Two posts, 655 mm high, stand in the rear corners of a robot's body, one left and one right, and join its floor to its lid. From a post's outer corner and foot, M5 screws enter both ends 50 mm along each face and 1 mm outside it. On the side face a shelf is held by M4 screws 36 mm from the corner, 261 and 283 mm up; on the back face, also 36 mm from the corner, M4 screws hold a service panel at 61, 381 and 631 mm and a side wall at 101, 341 and 591 mm. A push at the lid brings about 20 N to each post, indoors; the yearly need is 4,000.

Left and right corners mirror each other, which would normally mean two parts. An angle that is symmetrical about its diagonal avoids this: turned by 90°, the right post becomes the left one. Each leg therefore gets all the holes, and some stay unused.

I extrude the angle in 6063, with legs of 55 × 4 mm. A 10 mm port at the end of each leg stands 6 mm proud of the outer face, which puts its 4.2 mm bore on the screw line. Both ends are tapped M5, 15 mm deep.

The shelf's holes are 4.5 mm clearance. Those for panel and wall are tapped M4 straight into the 4 mm leg, nearly six pitches, so that covers come off without loose nuts. The outer corner has a radius of 12 mm and the inner one 8 mm, which keeps the wall even round the bend.

The part in build123d (millimetres):

```python
"""Rear post. Both legs have all holes, so one piece serves both corners."""

from build123d import *

CLEAR = {3: 3.4, 4: 4.5, 5: 5.5, 6: 6.6}  # clearance holes by thread
PLATE_T = 3
TAP_DEPTH = 15
SILL_Z = 236
FLOOR_TOP = SILL_Z + PLATE_T
WALL_TOP = 894
WALL_SCREW_Z = (340, 580, 830)
REAR_SCREW_X, REAR_SCREW_Z = 140, (300, 620, 870)
POST_X, POST_T, POST_H = 172, 4, WALL_TOP - FLOOR_TOP
POST_FACE = POST_X + POST_T
PORT_D, PORT_HOLE = 10, 4.2
CORNER_Y, CORNER_LEG, CORNER_R = 226, 55, 12
CORNER_PORTS = [(PORT_D / 2 - POST_T, PORT_D / 2 - CORNER_LEG), (PORT_D / 2 - CORNER_LEG, PORT_D / 2 - POST_T)]
SHELF_SCREW_Y = (-86, 190)
SHELF_SCREW_Z = (500, 522)


def across(y):
    """The plane at y that faces the front: its axes are x and z."""
    return Plane.XZ.offset(-y)


def beside(x):
    """The plane at x that faces right: its axes are y and z."""
    return Plane.YZ.offset(x)


def level(z):
    return Plane.XY.offset(z)


def shifted(spots, u, v):
    return [(a + u, b + v) for a, b in spots]


def discs(plane, d, at=((0, 0),)):
    with BuildSketch(plane) as sketch:
        with Locations(*at):
            Circle(d / 2)
    return sketch.sketch


def outline(plane, points, radius=0, corners=()):
    """A polygon, with the listed corners rounded."""
    with BuildSketch(plane) as sketch:
        with BuildLine():
            Polyline(*points, close=True)
        make_face()
        if radius:
            fillet([sketch.vertices().sort_by_distance((*points[k], 0))[0] for k in corners], radius)
    face = sketch.sketch.face()
    return face if face.normal_at().dot(plane.z_dir) > 0 else -face


def holes(plane, d, at=((0, 0),), depth=20):
    """Holes to so far on both sides of the plane."""
    extrude(discs(plane, d, at), amount=depth, both=True, mode=Mode.SUBTRACT)


def rear_section():
    """An angle with a screw port at the end of each leg; the origin is its outer corner."""
    out, end = PORT_D - POST_T, -CORNER_LEG
    leg = [(0, end + PORT_D), (out, end + PORT_D), (out, end), (-POST_T, end)]
    corners = [(0, 0)] + leg + [(-POST_T, -POST_T)] + [(y, x) for x, y in leg[::-1]]
    with BuildSketch() as section:
        add(outline(level(0), corners, 1, (1, 2, 3, 4, 6, 7, 8, 9)))
        fillet(section.vertices().sort_by_distance((0, 0, 0))[0], CORNER_R)
        fillet(section.vertices().sort_by_distance((-POST_T, -POST_T, 0))[0], CORNER_R - POST_T)
        add(discs(level(0), PORT_HOLE, CORNER_PORTS), mode=Mode.SUBTRACT)
    return section.sketch


LEG_THREADS = [(REAR_SCREW_X - POST_FACE, z - FLOOR_TOP) for z in sorted(REAR_SCREW_Z + WALL_SCREW_Z)]
LEG_HOLES = shifted([(SHELF_SCREW_Y[1], z) for z in SHELF_SCREW_Z], -CORNER_Y, -FLOOR_TOP)


def port_threads(ports):
    for z in (0, POST_H):
        holes(level(z), 5, ports, TAP_DEPTH)


with BuildPart() as post:
    extrude(rear_section(), amount=POST_H)
    port_threads(CORNER_PORTS)
    for leg in (beside(0), across(0)):
        holes(leg, CLEAR[4], LEG_HOLES, POST_T)
        holes(leg, 4, LEG_THREADS, POST_T)

result = post.part
```
